This plate joins the drive unit's bracket to the truck's bulkhead. Sideways sizes are from the steering axis, heights from the bracket deck's top face.

The deck is 20 mm steel and meets the bulkhead from -125 to +211 mm. A 10 mm gusset, 120 mm high, stands on each end of it. The bulkhead is 20 mm thick, with countersunk M12 holes at -90 and +170 mm, at heights of 26 and 101 mm. Its screws are 35 mm long and come from the battery's side; behind your plate there is no room for a spanner. The traction motor's flange comes within 43 mm of the bulkhead. The steering motor's flange, 100 mm across and 10 mm thick, lies on the deck at +147 mm and comes within 20 mm.

The wheel pushes up with 6 kN, 148 mm from the bulkhead, and brakes with 3.4 kN at the floor, 359 mm below the deck. One per truck, 100 a year.

With no spanner room behind it, the plate is its own nut: four holes tapped M12. At 15 mm thick it takes the whole 15 mm of screw that comes through the bulkhead, and leaves 28 mm to the traction motor's flange, but only 5 mm to the steering motor's. The weld along the plate's foot is left out there, from +127 to +167 mm, so that the flange lies flat on the deck.

Wheel load and braking both pull the plate's foot off the wall. About its top edge that is 6 kN x 148 mm + 3.4 kN x 490 mm = 2.6 kNm, or about 15 kN in the lower screw nearer the wheel. M12 carries that easily. The lower screws sit close to the deck and gussets, so the plate between them hardly bends.

The outline is a plain rectangle, 336 x 131 mm. It matches the deck's width and stands 11 mm above the gussets, which leaves a ledge for their welds. S355 is laser-cut, tapped, welded to deck and gussets, and coated with them.

CAD program (CadQuery, mm):

```python
"""Drive back. x runs sideways from the steering axis, y is the height above the floor: the deck's top is at y = 359."""

import cadquery as cq

RING_Z = 280
RING_T = 22
SLEW_Z = RING_Z + RING_T
BRACKET_Z = SLEW_Z + 37
BRACKET_T = 20
BRACKET_BACK_T = 15
BRACKET_Y = (-125, 211)
MOTOR_Z = BRACKET_Z + BRACKET_T
BRACKET_BOLTS = [(y, z) for y in (-90, 170) for z in (385, 460)]


result = (
    cq.Workplane("XY")
    .moveTo(BRACKET_Y[0], MOTOR_Z)
    .lineTo(BRACKET_Y[1], MOTOR_Z)
    .lineTo(BRACKET_Y[1], 490)
    .lineTo(BRACKET_Y[0], 490)
    .close()
    .extrude(BRACKET_BACK_T)
    .edges("|Z and >Y")
    .fillet(8)
    .cut(
        cq.Workplane("XY")
        .pushPoints(BRACKET_BOLTS)
        .circle(12 / 2)
        .extrude(BRACKET_BACK_T)
    )
)
```
